A main breaker's toggle hangs on a cradle that a latch sets free on a fault. Design that cradle; 2,000 a year, greased, indoors.

Positions are (y, z) from its 3 mm pivot pin, with the cradle latched and the handle OFF; z points out of the wall.

- Toggle pin, 3 mm: (-12, 18). It pushes with an estimated 170 N as the toggle snaps over. The toggle's two links stand 2.2 apart, astride the cradle.
- Latch hook: underside at z = 0.5, edge at y = -45.3. Above the hook the latch has a hollow face, which lies on an arc of 46.5 mm radius about the pivot when the latch is open, and reaches up to z = 11.
- The lower link's eye, 7.5 across, must come to rest against the cradle at (-10.7, 3.6) as the toggle straightens.
- Handle's reset pin, 3 mm: (0.5, 22.5), pushing toward -y.
- Fixed stop pin, 3 mm: (1.6, 11).

Freed, the cradle swings 16°, latch end outward, onto the stop pin. It must then stop the handle half way and keep the latch open. Pressing the handle past OFF turns it 2° beyond its latched place.

One flat plate can do all of this, since every contact lies in one plane. It is cut by laser from 2 mm steel, which fits between the toggle's links, and its two 3.1 mm holes are drilled.

The tail reaches 46.5 mm from the pivot and overlaps the hook by 1.2. The toggle's 170 N act at 21.6 mm at most, so the latch bears up to 170 x 21.6 / 46.5 = 79 N. On 2 x 1.2 mm that is 33 MPa, on an edge that slides at every trip. The plate is therefore case hardened 0.3 deep, and the tail's latching face ground. The 2° of reset take it 1.6 mm below the hook.

The tail's end is an arc about the pivot, with a flank 9 mm long. As the plate swings, this flank holds the latch open without moving it.

One straight face on the head meets both the reset pin and the stop pin. An instep below the toggle pin stops the lower link's eye.

The part in OpenSCAD (millimetres):

```openscad
// Main cradle. It carries the toggle's upper pivot; its instep stops the knee, and its ground tail is latched.
//
// When it has tripped, its head lies on the stop pin and stops the handle half way, and the flank of its tail holds the latch open.
//
// Points are (y, z) from the middle of the breaker's back, so the pivot pin is at (14.5, 24.5).

$fn = 96;
eps = 0.01;

PIN = 3;
PIN_HOLE = 3.1;
PLATE_T = 2;
EYE_D = 7.5;
RESET_AT = [15, 47];  // the handle's reset pin, and the way it pushes the cradle's head
RESET_FACING = 170;
MAIN_CRADLE_AT = [14.5, 24.5];
CRADLE_FACE = 11.7;
HOOK_Z = 25;
TAIL_ENDS = [-32, -25.5];
FLANK_L = 9;
TAIL_R = norm(MAIN_CRADLE_AT - [TAIL_ENDS[0], HOOK_Z]);
TOGGLE_AT = [2.5, 42.5];
UPPER_LINK = 14.5;
TOGGLE_SHUT = 5;
KNEE_SHUT = polar(TOGGLE_AT, UPPER_LINK, TOGGLE_SHUT - 90);

function polar(start, length, angle) = start + length * [cos(angle), sin(angle)];

// A point so far along the line that touches a pin at that angle.
function tangent(centre, d, angle, length) =
    polar(polar(centre, d / 2, angle), length, angle + 90);

function unit(v) = v / norm(v);
function xy(c) = [c[0], c[1]];

// The points of an arc of radius r that rounds corner p between its neighbours a and b.
function rounded(a, p, b, r) =
    let (
        u = unit(a - p),
        v = unit(b - p),
        half = acos(u * v) / 2,
        centre = p + unit(u + v) * r / sin(half),
        start = p + u * r / tan(half) - centre,
        from = atan2(start[1], start[0]),
        sweep = sign(cross(-u, v)) * (180 - 2 * half),
        steps = max(2, ceil($fn * abs(sweep) / 360))
    )
    [for (i = [0 : steps]) polar(centre, r, from + sweep * i / steps)];

// A polygon; a corner [x, y, r] is rounded.
module outline(corners) {
    n = len(corners);
    polygon([
        for (i = [0 : n - 1])
            let (c = corners[i])
            each len(c) == 3
                ? rounded(xy(corners[(i + n - 1) % n]), xy(c), xy(corners[(i + 1) % n]), c[2])
                : [c]
    ]);
}

module discs(d, places) {
    for (place = places)
        translate(place) circle(d = d);
}

stock = 0;

tip = TAIL_ENDS[0];
neck = TAIL_ENDS[1];
y = MAIN_CRADLE_AT[0];
z = MAIN_CRADLE_AT[1];
low = HOOK_Z - FLANK_L;
eye = EYE_D / 2;
instep = tangent(KNEE_SHUT, EYE_D, 45, 6);
toe = tangent(KNEE_SHUT, EYE_D, 45, -6.1);
brow = tangent(RESET_AT, PIN, RESET_FACING, -2);
throat = tangent(RESET_AT, PIN, RESET_FACING, CRADLE_FACE + 1.4);

module cradle() {
    rotate([90, 0, 90])
        linear_extrude(height = PLATE_T, center = true)
            difference() {
                intersection() {
                    outline([
                        [tip - 1, HOOK_Z + stock], [tip - 1, low], [neck - 0.5, low, 2],
                        [-8.5, 35, 4], concat(instep, 3), concat(toe, 2),
                        [y - eye, z - eye, 3.6], [y + eye, z - eye, 3.6], [y + eye, z + 6, 3],
                        concat(throat, 1.6), concat(brow, 1),
                        [-4, 47, 4], [-20, 35, 4], [neck, HOOK_Z + stock, 1.5]
                    ]);
                    discs(2 * TAIL_R, [MAIN_CRADLE_AT], $fn = 720);
                }
                discs(PIN_HOLE, [MAIN_CRADLE_AT, TOGGLE_AT]);
            }
}

cradle();
```
